A screw jack tilts a frame through 100 degrees by pushing and pulling on a pin. Two of these parts, one each side of the jack's eye, hold that pin to the frame's main tube.

- The tube is 120 mm square, with corners of 15 mm radius.
- The pin is 24.95 mm in diameter. Its axis is 60 mm from the tube's face and 15 mm above the tube's middle.
- The jack's eye is 60 mm wide, with 1.5 mm of side play on each side.
- Force on the pair: 21 kN push, almost straight at the tube, with the frame down; 12 kN pull, almost along the tube's face, with the frame up. The drive can peak at 37 kN in either position.
- The force reverses 100 times a day.

240 are needed a year.

The line of the force turns through about 100 degrees relative to the tube, so a narrow stalk that suits the push would be weak under the pull. I give the lug a foot 100 mm high on the 120 mm face, and straight flanks to an eye of 32 mm radius.

The plate is S355, 15 mm thick. At the drive's peak each lug takes 18.5 kN. Pulled along the face at 60 mm, that bends the foot to about 44 MPa. The pin bears on 25 x 15 mm with 49 MPa, and the section beside the hole carries 32 MPa. The low stresses leave room for the weld at the foot, which sees the reversals.

The outline is laser-cut and the hole drilled to 25 mm in a jig, with a 0.5 mm lead-in on both faces so that the pin enters easily through the pair.

CAD program (CadQuery, mm):

```python
"""Jack lug."""

import math
import cadquery as cq

TORQUE = (120, 120, 10)
LEAD_IN = 0.5
BIG_BUSH = (25, 28, 25)
TORQUE_S, TORQUE_N = 160, 145
TORQUE_BACK = TORQUE_S + TORQUE[0] / 2
TORQUE_BOTTOM, TORQUE_TOP = TORQUE_N - TORQUE[1] / 2, TORQUE_N + TORQUE[1] / 2
JACK_EYE = (280, 160)
JACK_PIN = BIG_BUSH[0]
LUG = 15
LUG_R = 32


def lug_outline(r, foot):
    """An eye of radius r about the origin, with straight flanks to the two ends of its foot."""
    touch = []
    for (x, y), turn in zip(foot, (1, -1)):
        a = math.atan2(y, x) + turn * math.acos(r / math.hypot(x, y))
        touch.append((r * math.cos(a), r * math.sin(a)))
    return (
        cq.Workplane("XY")
        .moveTo(*foot[1])
        .lineTo(*foot[0])
        .lineTo(*touch[0])
        .threePointArc((r, 0), touch[1])
        .close()
    )


x = TORQUE_BACK - JACK_EYE[0]
result = (
    lug_outline(LUG_R, [(x, TORQUE_BOTTOM + 10 - JACK_EYE[1]), (x, TORQUE_TOP - 10 - JACK_EYE[1])])
    .extrude(LUG / 2, both=True)
    .faces(">Z")
    .workplane(origin=(0, 0, 0))
    .hole(JACK_PIN)
    .edges(cq.selectors.RadiusNthSelector(0))
    .chamfer(LEAD_IN)
)
```
